A ring is wanted to centre a water pipe inside a pool cleaner's chamber and to hold it by its bayonet tabs. Zero is the ledge it sits on, up positive.

The chamber is 51.7 mm in bore below the ledge and 53.9 mm above. Two opposite ribs, 1.8 mm wide and 1.3 mm high, run up the lower bore and stop 0.6 mm below the ledge; use them against turning. The ring goes in from above and must stay put while the pipe is out. The pipe is 30.6 mm, with two opposite tabs 5 mm wide and 3 mm thick that reach 37.8 mm. It comes up from below, turns, and drops so the tabs rest at +8.8 mm, 90° round from the ribs; 9 N pulls it down. A flat washer with a 34.6 mm hole covers the ring at +12 mm. Suction passes through: at least 150 mm² open. Pool water; 30,000 a year.

I use ASA, injection moulded, with every opening along the mould's pull.

The ring is 53.4 mm outside and 12 mm high, with a skirt 4.5 mm deep below the ledge. Two notches in the skirt take the chamber's ribs. Four pointed ribs on it crush by about 0.2 mm, which grips the ring without a tight tolerance on the whole diameter.

A deck 3.2 mm thick has a 31.1 mm hole, 0.25 mm clear of the pipe all round. Two openings let the tabs through. Turned back by 35°, they drop into recesses 1.3 mm deep. Under the washer the tabs can lift only 0.2 mm, so they cannot climb out.

Four slots of 12 × 4.5 mm give about 200 mm² for the suction. The deck's top lies 1.9 mm below the washer, so water can pass inward between them.

The part in CadQuery (millimetres):

```python
"""Locator. Shut in on its seat by the washer: it centres the inner pipe, carries its tabs and lets the suction through"""

import math
import cadquery as cq

AT_CHAMBER = 62
AT_SEAT = 185
WALL = 2.5
DRAFT = math.tan(math.radians(0.6))  # long cores and faces along the pull
CHAMBER_R = 27.2
KEY_WIDTH = 1.8
INNER_R = 15.3
TAB_R, TAB_WIDTH, TAB_THICK = 18.9, 5, 3
RECESS, TAB_PLAY = 1.3, 0.2  # deeper than the tabs can lift under the washer
LOCK_TURN, LOCK_PULL = 35, 6  # the bayonet: the pipe is pulled, turned from the openings to the recesses, and let go
LOCATOR_R, LOCATOR_BORE_R, LOCATOR_HEIGHT, LOCATOR_DECK = 26.7, 24, 12, 3.2
WATER_ANGLES = (82, 133, 262, 313)
SKIRT_R, SKIRT_DEPTH = 25.55, 4.5
CRUSH_RIBS, CRUSH = 4, 0.2  # pointed ribs on the skirt keep the locator in the chamber while the pipe is out
AT_WASHER = AT_SEAT + LOCATOR_HEIGHT
AT_TABS = AT_WASHER - TAB_THICK - TAB_PLAY


def turned(outline):
    """A solid of revolution about the Z axis. Corners are (radius, height)."""
    return cq.Workplane("XZ").polyline(outline).close().revolve(360, (0, 0, 0), (0, 1, 0))


def flared(length, width, height, taper, radius=0):
    """A block from the XY plane that widens along its height, with its upright edges rounded if a radius is given."""
    spread = abs(height) * math.tan(math.radians(taper))
    sections = []
    for z, grow in ((0, 0), (height, spread)):
        section = cq.Sketch().rect(length + 2 * grow, width + 2 * grow)
        if radius:
            section = section.vertices().fillet(radius + grow)
        sections.append(section.moved(cq.Location((0, 0, z))))
    return cq.Workplane("XY").placeSketch(*sections).loft()


deck = AT_TABS - AT_SEAT + RECESS
bore, inside, under = INNER_R + 0.25, LOCATOR_BORE_R, deck - LOCATOR_DECK
locator = turned([(inside + 0.15, -SKIRT_DEPTH), (SKIRT_R - 0.3, -SKIRT_DEPTH), (SKIRT_R - 0.05, 0.6 - SKIRT_DEPTH), (SKIRT_R, 0), (LOCATOR_R, 0), (LOCATOR_R - 0.15, LOCATOR_HEIGHT),
                  (inside + 0.1, LOCATOR_HEIGHT), (inside, deck), (bore + 0.05, deck), (bore, under), (inside, under)])

# crush ribs, with a lead-in below
crest = CHAMBER_R - WALL + (AT_SEAT - AT_CHAMBER) * DRAFT * 0.9 + CRUSH
ribs = (
    cq.Workplane("XY")
    .polarArray(crest - 0.8, 180 / CRUSH_RIBS, 360, CRUSH_RIBS)
    .polygon(4, 2 * 0.8)
    .extrude(-SKIRT_DEPTH, taper=0.5)
)
lead_in = turned([(0, 0.6 - SKIRT_DEPTH), (SKIRT_R - 0.2, 0.6 - SKIRT_DEPTH), (LOCATOR_R, 3 - SKIRT_DEPTH), (LOCATOR_R, 0), (0, 0)])
locator = locator.union(ribs.intersect(lead_in))

# two openings for the tabs and four for the water
opening = flared(TAB_R - bore + 3, TAB_WIDTH + 1, LOCATOR_DECK, 1, radius=0.6).translate(((bore + TAB_R) / 2, 0, under))
for angle in (LOCK_TURN, LOCK_TURN + 180):
    locator = locator.cut(opening.rotate((0, 0, 0), (0, 0, 1), angle))

spread = 2 * LOCATOR_DECK * math.tan(math.radians(1))
water = (
    cq.Workplane("XY", origin=((bore + inside) / 2 + 0.5, 0, under))
    .slot2D(12, 4.5, 90)
    .workplane(offset=LOCATOR_DECK)
    .slot2D(12 + spread, 4.5 + spread, 90)
    .loft()
)
for angle in WATER_ANGLES:
    locator = locator.cut(water.rotate((0, 0, 0), (0, 0, 1), angle))

# recesses that the tabs drop into
recess = flared(2 * TAB_R + 1, TAB_WIDTH + 0.2, RECESS, 3).translate((0, 0, deck - RECESS))
for angle in (0, LOCK_TURN * RECESS / LOCK_PULL):
    locator = locator.cut(recess.rotate((0, 0, 0), (0, 0, 1), angle))

# notches in the skirt for the chamber's ribs; the seat above them runs all round
notch = flared(4, KEY_WIDTH + 0.6, -SKIRT_DEPTH, 5).translate((SKIRT_R, 0, 0))
for angle in (90, 270):
    locator = locator.cut(notch.rotate((0, 0, 0), (0, 0, 1), angle))

result = locator
```
